This support holds one corner of a drone's thin, curved canopy above a flat plate. Two identical ones serve opposite corners, so 200 a year.

Datum: a point on the plate's top. x is outboard, y toward the tail.
- The plate has M3 threads at (-10, 16) and (-10, -16).
- Two M2.5 canopy screws, square to the skin, come down at (-8, -5) and (8, -5). The skin's outside is about 21 mm and 14 mm above the plate there.
- The skin is 1.2 mm thick. It falls about 25 degrees outboard and about 8 degrees toward the tail. Its surface is available as a file.
- Bolt heads, 5.5 mm across and 3 mm high, stand at (13, 12) and (13, -12).
- A hard landing loads the support with about 7 N.
- The canopy comes off for every service, so the threads must last.

The top has to match a surface that slopes two ways, or the screws would dent the thin skin. Laser-sintered PA12 gives that face straight from the canopy's inner surface, without a tool.

The body is an upright 7 mm thick, centred under the two canopy screws at y = -5. Its face lies 0.75 mm aft of the nearer bolt head, and its outboard edge is drawn in near the plate, which leaves a gap of about 1.2 mm between them. A 6 mm hole goes through it.

A foot 4 mm thick, 40 mm long and 8 mm wide runs fore and aft to both plate threads. Its 3.6 mm holes leave some play for lining the canopy up.

Threads cut in nylon would wear with every service. I make two 3.2 mm holes square to the skin, 5.5 mm deep, and melt in knurled brass M2.5 inserts, 4 mm long. At 7 N the strength is no issue; the sizes come from the inserts and screws.

The model, in CadQuery:

```python
"""Left bracket. Stands on the upper plate at the rear left and, turned, at the front right; its top follows the canopy."""

import math
import cadquery as cq

M3_CLEAR = 3.4
RAIL_D = 16
RAIL_Y = 68
LEG_LENGTH = 232
LEG_ANGLE = 33
FOOT_D = 11.6
TEE = 20
SOCKET_SEAT = 8  # the leg stops here
FRAME_Z = TEE / 2 + (SOCKET_SEAT + LEG_LENGTH) * math.cos(math.radians(LEG_ANGLE)) + FOOT_D / 2
PLATE_T = 2
CLAMP = (8, 32, 20)  # a pair of halves
UPPER_TOP = FRAME_Z + CLAMP[2] / 2 + PLATE_T
CANOPY_WALL = 1.2
CANOPY_LAP = 2  # the rim hangs over the belly cover's as a drip edge
CANOPY_Z = FRAME_Z - RAIL_D / 2 - CANOPY_LAP
CANOPY_SKIRT = 3  # formed past the rim, and trimmed off
CANOPY_DRAFT = 4
CANOPY_STEP = 12
CANOPY_ROWS = (  # from the middle out: half length, height, fullness; the tail is like the nose
    (183, 63, 2), (179, 62, 2), (166, 58.5, 2), (150, 52.5, 2.1), (134, 45.5, 2.4), (118, 38.5, 3),
    (103, 32, 3.9), (90, 27, 5.2), (83, 23.8, 6.7), (80, 22.5, 8), (80, 22.2, 8), (80, 22.2, 8),
)
CANOPY_SCREWS_X, CANOPY_SCREW_Y = (45, 61), 63
BRACKET_X = sum(CANOPY_SCREWS_X) / 2
BRACKET_WALL, BRACKET_FOOT, BRACKET_SCREW_X, BRACKET_SCREW_PITCH = 7, 4, 43, 32
INSERT_KNURL, INSERT_LENGTH = 3.5, 4  # heat-set insert M2.5
INSERT_HOLE = INSERT_KNURL - 0.3  # the knurl melts its way in


def canopy_section(x, half, height, fullness):
    """An arch along the canopy, from nose to tail, leaning in from its skirt by the draft."""
    high = height + CANOPY_SKIRT
    lean = high * math.tan(math.radians(CANOPY_DRAFT))
    fine = []
    for k in range(801):
        t = k * math.pi / 800
        rise = abs(math.sin(t)) ** (2 / fullness) if 0 < k < 800 else 0
        along = math.copysign(abs(math.cos(t)) ** (2 / fullness), math.cos(t))
        fine.append(cq.Vector(x, (half - lean * rise) * along, high * rise - CANOPY_SKIRT))
    run = [0]
    for a, b in zip(fine, fine[1:]):
        run.append(run[-1] + (b - a).Length)
    points = [fine[0]]
    for k in range(1, 24):
        s = run[-1] * k / 24
        i = sum(r <= s for r in run) - 1
        points.append(fine[i] + (fine[i + 1] - fine[i]) * ((s - run[i]) / (run[i + 1] - run[i])))
    points.append(fine[-1])
    ways = [cq.Vector(0, -lean, way * high).normalized() * (run[-1] / 24) for way in (1, -1)]
    arch = cq.Edge.makeSpline(points, tangents=ways, parameters=list(range(25)), scale=False)
    return cq.Wire.assembleEdges([arch, cq.Edge.makeLine(points[-1], points[0])])


def canopy_body(wall=0.0):
    """The canopy as a solid, a little past its rim and its ends; with a wall, the room under it."""
    rows = [*reversed(CANOPY_ROWS[1:]), *CANOPY_ROWS]
    sections = []
    for k, (half, height, fullness) in enumerate(rows):
        before, after = rows[max(k - 1, 0)], rows[min(k + 1, len(rows) - 1)]
        inset = [wall * math.hypot(1, (after[i] - before[i]) / (2 * CANOPY_STEP)) for i in (0, 1)]
        squarer = wall * (fullness - 2) / 15  # keeps the wall even round a full section's shoulders
        sections.append(canopy_section((k - len(CANOPY_ROWS) + 1) * CANOPY_STEP, half - inset[0], height - inset[1], fullness + squarer))
    return cq.Solid.makeLoft(sections)


def canopy_seats():
    """Where each of the bracket's two screws bears on the canopy, and the way square to the skin."""
    canopy = canopy_body()
    skin = cq.Workplane(obj=canopy).faces(">Z").val()
    seats = []
    for x in CANOPY_SCREWS_X:
        line = cq.Edge.makeLine(cq.Vector(x, CANOPY_SCREW_Y, 0), cq.Vector(x, CANOPY_SCREW_Y, 100))
        at = max((v.Center() for v in line.intersect(canopy).Vertices()), key=lambda p: p.z)
        seats.append((at, skin.normalAt(at)))
    return seats


inward = cq.Vector(-BRACKET_X, -RAIL_Y, CANOPY_Z - UPPER_TOP)  # from the canopy's frame
width = CANOPY_SCREWS_X[1] - CANOPY_SCREWS_X[0] + 10

bracket = (
    cq.Workplane("XZ", origin=(0, CANOPY_SCREW_Y - RAIL_Y, 0))
    .polyline([(-width / 2 - 1, 0), (width / 2 - 3, 0), (width / 2, 8), (width / 2, 40), (-width / 2 - 1, 40)])
    .close()
    .moveTo(-6, 9)
    .circle(3)
    .extrude(BRACKET_WALL / 2, both=True)
    .intersect(cq.Workplane(obj=canopy_body(CANOPY_WALL).translate(inward)))
)

foot = (
    cq.Workplane("XY", origin=(BRACKET_SCREW_X - BRACKET_X, 0, 0))
    .slot2D(BRACKET_SCREW_PITCH + 8, 8, 90)
    .pushPoints([(0, -BRACKET_SCREW_PITCH / 2), (0, BRACKET_SCREW_PITCH / 2)])
    .circle((M3_CLEAR + 0.2) / 2)
    .extrude(BRACKET_FOOT)
)
bracket = bracket.union(foot)

for at, way in canopy_seats():
    bore = (
        cq.Workplane(cq.Plane(origin=at + inward, normal=way))
        .circle(INSERT_HOLE / 2)
        .extrude(-(CANOPY_WALL + INSERT_LENGTH + 1.5))
    )
    bracket = bracket.cut(bore)

result = bracket
```
